The pipetting head slides out of its machine like a drawer. It needs a front that the user can pull, that shows a label, and by which two hand-turned M4 screws draw the head home.

Datum: centre line, the block's front face, and its underside as z = 0. The block is 130 mm wide and 44 mm high, its upright edges rounded by 2 mm. It has two M3 threads in its front, 8 mm deep, at x = ±36, z = 25. Beside it are two fixed ledges, their faces 0.3 mm behind the block's front, with M4 threads at x = ±69.5, z = 25. The machine's side walls are 148 mm apart.

A removable cover closes the space 23 mm in front of the block. Its window, 42 x 17 mm, is centred at z = 32, and the label must fill it. Stay between z = 6 and 44.

The screws are tightened to 0.3 N m. Sliding the head takes 8 N, with two fingers. It is wiped with ethanol. We build 400 a year.

One constant section can be ear, grip and label plate: a T standing on a wide bar, 25 mm high. An extrusion would suit the shape, but 400 pieces use only 10 m a year, so it is milled from 6061-T6 and anodised.

The bar is 147.6 mm wide and 6 mm thick, which leaves 0.2 mm to each wall. Its ears reach over the ledges. A screw at 0.3 N m pulls with about 300 / (0.2 × 4) = 375 N, 6.5 mm beyond the flat of the block's front: 375 × 6.5 / 150 = 16 MPa. The 0.3 mm gap behind the ears lets the screws really pull the head in.

The front plate is 50 x 25 x 3 mm and fills the window. It stands on a 12 mm stem, with 13 mm behind it for a finger on each side, and ends 1 mm short of the cover. Two M3 screws at x = ±36 hold the piece to the block.

The model, in build123d:

```python
"""Head face. Thumb screws draw its ears toward the ledges; two fingers hook behind the plate that shows the label in the cover's window.

y = 0 is the middle of the block, whose front face is at y = -42 and whose underside is at z = 318.
"""

from build123d import *

FRONT = (0, -1, 0)
SIDES = (-1, 1)
CUT = Mode.SUBTRACT
CLEARANCE = {3: 3.4, 4: 4.5, 5: 5.5}
COUNTERBORE = {3: 6.5, 4: 8}
CHEEK_X = 74
PITCH = 9
SEAL_Z = 362
BLOCK_D = 84


def at(out, points):
    """Places on a face, their z axes pointing out of it."""
    return [Plane(p, z_dir=out).location for p in points]


LEDGE_MID = 69.5
FACE_SCREWS = at(FRONT, [(s * 4 * PITCH, -BLOCK_D / 2, 343) for s in SIDES])
THUMB_SCREWS = at(FRONT, [(s * LEDGE_MID, -BLOCK_D / 2, 343) for s in SIDES])


def rod(d, low, high, places=(Pos(),), mode=Mode.ADD):
    with Locations(*[p * Pos(0, 0, (low + high) / 2) for p in places]):
        Cylinder(d / 2, high - low, mode=mode)


def drill(places, d, low, high):
    rod(d, low, high, places, CUT)


def clear(places, d, grip, through=0):
    """Clearance holes, counterbored from the grip to the outer face."""
    drill(places, CLEARANCE[d], 0, grip)
    if through:
        drill(places, COUNTERBORE[d], grip, through)


def outline(*corners):
    """A polygon in the open sketch; a third number rounds that corner."""
    with BuildSketch() as shape:
        Polygon(*[c[:2] for c in corners], align=None)
        for u, v, r in (c for c in corners if len(c) == 3):
            fillet(shape.vertices().sort_by_distance((u, v, 0))[0], r)
    add(shape.sketch)


def symmetric(*corners):
    """The same from its right half."""
    outline(*corners, *[(-c[0], *c[1:]) for c in reversed(corners)])


back = -BLOCK_D / 2
with BuildPart() as face:
    with BuildSketch(Plane.XY.offset(336)):
        symmetric((25, back - 22, 1), (25, back - 19, 1), (6, back - 19, 5.5), (6, back - 6, 5.5), (CHEEK_X - 0.2, back - 6), (CHEEK_X - 0.2, back))
    extrude(amount=SEAL_Z - 337)
    clear(FACE_SCREWS, 3, 6)
    clear(THUMB_SCREWS, 4, 6)

result = face.part
```
